- Stops a pull on a pool robot's power cord from reaching the electrical plug further in.
- Datum: cord axis at the inner face of the side wall; distances run inward.
- Cord: round, soft jacket, 9 mm.
- Below it lies a half-round trough of 8.4 mm bore, 12 mm long, with flat wings level with the cord's axis. The wings reach 16.5 mm to each side and are 3 mm thick.
- Each wing has a slot 4 mm wide, centred 12 mm from the axis, for a screw 6.5 mm from the wall. It starts 4.5 mm from the wall, runs out through the wing's inner edge, and is reachable from below.
- A rubber grommet stands 2 mm in from the wall, up to 14.6 mm across.
- Free height above the axis: 40 mm.
- Load: 100 N along the cord, outward.
- Always wet, chlorinated; 20,000 a year.

A 100 N pull should end in the wall, not in screws. The clamp therefore fills the length of the trough and stops 0.05 mm short of the wall, so the pull seats it there.

Its arch has the same 8.4 mm bore as the trough and squeezes the 9 mm jacket lightly all round. Two narrow ribs stand 0.5 mm further in and bite without cutting through. A relief 2.3 mm deep clears the grommet.

Acetal holds a thread-forming screw and keeps its shape in water. Chlorine attacks it slowly, so it must be a copolymer grade that its maker rates for pool water. The screws come up through the wings into two bosses 12 mm high, which take 10 mm of a 13 mm screw; behind its point, about 7 mm of that is full thread, twice the screw's 3.5 mm diameter. A 3 mm base and a cross rib between the bosses carry the squeeze. Everything draws in one direction, so a two-plate mould makes it. Holding force still needs a pull test on the actual jacket.

CAD program (build123d, mm):

```python
"""Cord clamp. Screwed down on the trough's wings, its two ribs bite into the jacket; it bears on the side wall, so no pull reaches the plug.
The brief's datum lies at (0, 171, 161): the cord runs along y, inward is -y, and z is up."""

import math
from build123d import *

WALL = 3
DRAFT = 0.6
PILOT = {2.9: 2.2, 3.5: 2.7, 4.2: 3.2}  # cored holes for thread-forming screws
SIDE_Y = 171
CORD_Z = 161
GROMMET_D = 14
CLAMP_X, CLAMP_Y, CLAMP_SCREW, CLAMP_BOSS, CLAMP_BORE, CLAMP_BITE = 16.5, 159, (12, 164.5), 12, 8.4, 0.5
Y = Vector(0, 1, 0)
Z = Vector(0, 0, 1)
SIGNS = (1, -1)


def tan(degrees):
    return math.tan(math.radians(degrees))


def spot(axis, level, u, v):
    """A point of a sketch that lies square to an axis: (y, z) for "x", (x, z) for "y", (x, y) for "z"."""
    return Vector({"x": (level, u, v), "y": (u, level, v), "z": (u, v, level)}[axis])


def outline(axis, level, corners, inset=0.0):
    """A closed wire through corners (u, v) or (u, v, radius), drawn in by inset."""
    flat = [Vector(c[0], c[1]) for c in corners]
    hand = math.copysign(1, sum(a.cross(b).Z for a, b in zip(flat, flat[1:] + flat[:1])))
    runs = []
    for k, here in enumerate(flat):
        come, go = (here - flat[k - 1]).normalized(), (flat[(k + 1) % len(flat)] - here).normalized()
        here = here + Z.cross(come + go) * (hand * inset / (1 + come.dot(go)))
        if len(corners[k]) == 2:
            runs.append([here])
            continue
        radius = max(corners[k][2] - inset * math.copysign(1, hand * come.cross(go).Z), 0.2)
        half = math.acos(come.dot(go)) / 2
        runs.append([here - come * radius * math.tan(half), here + (go - come).normalized() * radius * (1 / math.cos(half) - 1), here + go * radius * math.tan(half)])
    runs = [[spot(axis, level, p.X, p.Y) for p in run] for run in runs]
    edges = []
    for run, after in zip(runs, runs[1:] + runs[:1]):
        edges += [Edge.make_three_point_arc(*run)] if len(run) == 3 else []
        edges.append(Edge.make_line(run[-1], after[0]))
    return Wire(edges)


def box(u0, u1, v0, v1, *radius):
    return [(u0, v0, *radius), (u1, v0, *radius), (u1, v1, *radius), (u0, v1, *radius)]


def both_ways(half):
    """The corners of an outline that is symmetric about u = 0, from those of its right half."""
    return [*half, *((-c[0], *c[1:]) for c in reversed(half) if c[0])]


def slab(axis, start, end, corners, draft=0.0, inset=0.0):
    """An outline extruded along an axis; with draft it narrows toward the end."""
    first = outline(axis, start, corners, inset)
    if not draft:
        return Solid.extrude(Face(first), spot(axis, end - start, 0, 0))
    return Solid.make_loft([first, outline(axis, end, corners, inset + abs(end - start) * tan(draft))], ruled=True)


def turned(profile, at=(0, 0, 0), way=Z):
    """A profile of (radius, height) corners, revolved about the axis through at."""
    return Plane(at, z_dir=way).location * Solid.revolve(Face(outline("y", 0, profile)), 360, Axis.Z)


def peg(at, way, diameter, length, draft=DRAFT):
    """A boss, pin or cored hole that narrows from its root."""
    return turned([(0, 0), (diameter / 2, 0), (diameter / 2 - length * tan(draft), length), (0, length)], at, way)


def pilot(at, way, screw, depth):
    """The cored hole of a thread-forming screw, with its lead-in."""
    r = PILOT[screw] / 2
    return turned([(0, -0.5), (r + 0.9, -0.5), (r + 0.05, 0.4), (r + 0.05 - depth * tan(0.55), depth), (0, depth)], at, way)


(screw_x, screw_y), r, front = CLAMP_SCREW, CLAMP_BORE / 2, SIDE_Y - 0.05
with BuildPart() as clamp:
    add(slab("z", CORD_Z, CORD_Z + WALL, box(-CLAMP_X, CLAMP_X, CLAMP_Y, front, 3)))
    add(slab("y", CLAMP_Y, front, both_ways([(r + 3.4, CORD_Z), (r + 2.6, CORD_Z + r + WALL, 5)])) & slab("z", CORD_Z, CORD_Z + 9, box(-9, 9, CLAMP_Y, front), 1))
    add([peg((s * screw_x, screw_y, CORD_Z), Z, 7.6, CLAMP_BOSS) for s in SIGNS] + [slab("z", CORD_Z, CORD_Z + 7, box(-screw_x, screw_x, screw_y - 1.1, screw_y + 1.1), DRAFT)])
    ribs = [(r - bite, y + dy) for y in (3, 7) for dy, bite in ((-1, 0), (-0.4, CLAMP_BITE), (0.4, CLAMP_BITE), (1, 0))]
    add(slab("z", CORD_Z - 1, CORD_Z + 9, box(-GROMMET_D / 2 - 0.8, GROMMET_D / 2 + 0.8, SIDE_Y - 2.3, SIDE_Y + 1), -1), mode=Mode.SUBTRACT)  # for the grommet
    add(turned([(0, -1), (r, -1), *ribs, (r, 14), (0, 14)], (0, CLAMP_Y, CORD_Z), Y), mode=Mode.SUBTRACT)
    add([pilot((s * screw_x, screw_y, CORD_Z), Z, 3.5, CLAMP_BOSS + 0.5) for s in SIGNS], mode=Mode.SUBTRACT)

result = clamp.part
```
